This screw drives an acetal nut with a right-hand Tr 4 x 1 thread in a 42 N actuator, and must hold 200 N standing, in push and pull. From the front face of the coupling that turns it, the nut's 10 mm long thread works between 3.3 mm and 64.1 mm and can overrun by 1 mm each way, and there is no room beyond 73 mm. The coupling has a 3.1 mm bore with a flat 1.05 mm from the axis, a 3.4 mm mouth and a 1 mm cross hole, square to the flat, for a spring pin 2 mm behind its face, and a motor shaft fills the bore from 4.9 mm behind; running torque is 14.5 mN m, the load should stay put with power off, and 20,000 are made a year.

The lead angle of a Tr 4 x 1 is 5.2°, so the screw holds by itself while friction stays above about 0.09.

I head the blank and roll the thread in stainless steel 304. Both are quick at this volume and waste almost no metal. The blank is 3.4 mm and the thread grows to 4 mm, running from 2.3 mm to the tip at 64.8 mm, so the nut stays fully engaged over the working stroke.

A headed collar, 4.6 mm across, takes the push on the coupling's face: 200 N over 7.5 mm² is 27 MPa. In pull, the cross pin carries the load through a 1 mm hole in the tail.

The tail is 4.3 mm long, clear of the motor shaft. Its flat takes the torque and lines up the pin holes. With 54 mm free, the thread's core buckles only at about 1,700 N.

The model, in build123d:

```python
"""Lead screw."""

from build123d import *

LEAD_IN = 0.3
LEAD_D = 4
BLANK_D = 3.4
LEAD_END_X, COLLAR_D, COLLAR_L, LEAD_RUNOUT, LEAD_TAIL_L = 111, 4.6, 0.8, 1.5, 4.3
BEARING_X = 36.7
BEARING_W = 5
HEAD_L = 4.5
KEY_D, KEY_FLAT, TAIL_PLAY = 3.1, 1.05, 0.05  # the coupling's D-shaped bore takes the gearmotor's shaft and the screw's tail
CROSS_PIN_D = 1
COUPLING_END_X = BEARING_X + BEARING_W + HEAD_L
CROSS_PIN_X = COUPLING_END_X - 2
LEAD_L = LEAD_END_X - COUPLING_END_X


def turned(*points):
    """The half section of a round piece, from (diameter, z) points."""
    with BuildSketch(Plane.XZ) as section:
        Polygon(*[(d / 2, z) for d, z in points], align=None)
    return section.sketch


def screw_section(thread_d):
    """The (diameter, z) points of the lead screw, from tail to tip."""
    tail, start = KEY_D - TAIL_PLAY, COLLAR_L + LEAD_RUNOUT
    return [(0, -LEAD_TAIL_L), (tail - 2 * LEAD_IN, -LEAD_TAIL_L), (tail, LEAD_IN - LEAD_TAIL_L), (tail, 0), (COLLAR_D, 0), (COLLAR_D, COLLAR_L), (BLANK_D, COLLAR_L),
            (BLANK_D, start), *[(thread_d, start)] * (thread_d > BLANK_D), (thread_d, LEAD_L - LEAD_IN), (thread_d - 2 * LEAD_IN, LEAD_L), (0, LEAD_L)]


with BuildPart() as screw:
    revolve(turned(*screw_section(LEAD_D)))
    # The tail's flat drives, and lines the pin's hole up with the coupling's
    with Locations((0, KEY_FLAT - TAIL_PLAY / 2, 0)):
        Box(KEY_D, KEY_D, LEAD_TAIL_L, align=(Align.CENTER, Align.MIN, Align.MAX), mode=Mode.SUBTRACT)
    with Locations(Plane.XZ), Locations((0, CROSS_PIN_X - COUPLING_END_X)):
        Cylinder(CROSS_PIN_D / 2, LEAD_D, mode=Mode.SUBTRACT)

result = screw.part
```
